A conveyor's gearmotor stands on a bracket fixed inside the deck's side rail. This part is the bracket's back, which passes the load to the rail. 30 a year.

Datum: the rail's web, at the middle of its height and midway between two roller axles.

- The rail is a channel 150 high and 5 thick, with inside bend radii of 5. The bracket sits in its hollow side.
- Two M10 cap screws hold the axles. Their heads, 16 in diameter and 10 high, stand on the web 76 to each side.
- Two vertical 8 mm gussets, with inside faces 194 apart, are welded to this part's side edges.
- The chain pulls with 2.5 kN, 34 beyond the web on the rollers' side. It runs downwards and 18 degrees outwards along the rail, to either side, on a line that passes 121 from the datum. The gearmotor and its platform weigh 0.4 kN, about 75 out on the other side and 120 along the rail.
- The bracket must be removable without disturbing the rollers.

The two loads lie on opposite sides of the web and partly balance, so the back mostly carries about 2.8 kN of shear. A flat 8 mm S235 plate is enough, laser cut, welded to the gussets and powder coated.

Its width is the 194 between the gussets. Its height is 124. The channel has 140 between its flanges and 130 of flat web between the bends, so the plate lies flat with 3 to spare above and below.

The axle screws' heads would hold it off the web. Two windows, 25 x 38 with 8 mm corners, pass over them with 4.5 at each side, so the rollers stay in place when the bracket is removed.

Four 9 mm holes for M8 bolts lie at ±32 and ±42, between the windows. Each bolt's share of the shear is about 0.7 kN, and the offsets along the rail add up to (2,500 x 121 + 400 x 120) / (4 x 53) = 1.7 kN.

CAD program (CadQuery, mm):

```python
"""Ledge back."""

import cadquery as cq

CLEAR = {4: 4.5, 5: 5.5, 6: 6.6, 8: 9, 10: 11, 12: 13.5, 14: 15.5}  # ISO 273 clearance holes


def grid(a, b, about=(0, 0)):
    """The four corners of a rectangle, a and b to each side of a point."""
    return [(about[0] + i * a, about[1] + j * b) for i in (-1, 1) for j in (-1, 1)]


def pair(a, b):
    return [(-a, b), (a, b)]


ROLLER_PITCH = 152.4
BED_L = 194
BACK_T = 8
BACK_H = 124
BACK_BOLTS = grid(32, 42)


def holes(plane, spots, d, reach=25):
    """Holes that reach so far to both sides of a plane. A hole at a thread's own diameter is tapped."""
    return cq.Workplane(plane).pushPoints(spots).circle(d / 2).extrude(reach, both=True)


def slab(plane, width, height, t, radius, about=(0, 0)):
    """A rectangle with round corners, t thick from the plane."""
    return cq.Workplane(plane).center(*about).rect(width, height).extrude(t).edges("|X").fillet(radius)


back = slab("YZ", BED_L, BACK_H, -BACK_T, 3)
for spot in pair(ROLLER_PITCH / 2, 0):
    back = back.cut(slab("YZ", 25, 38, -BACK_T, 8, spot))  # room for two axle ends
back = back.cut(holes("YZ", BACK_BOLTS, CLEAR[8]))

result = back
```
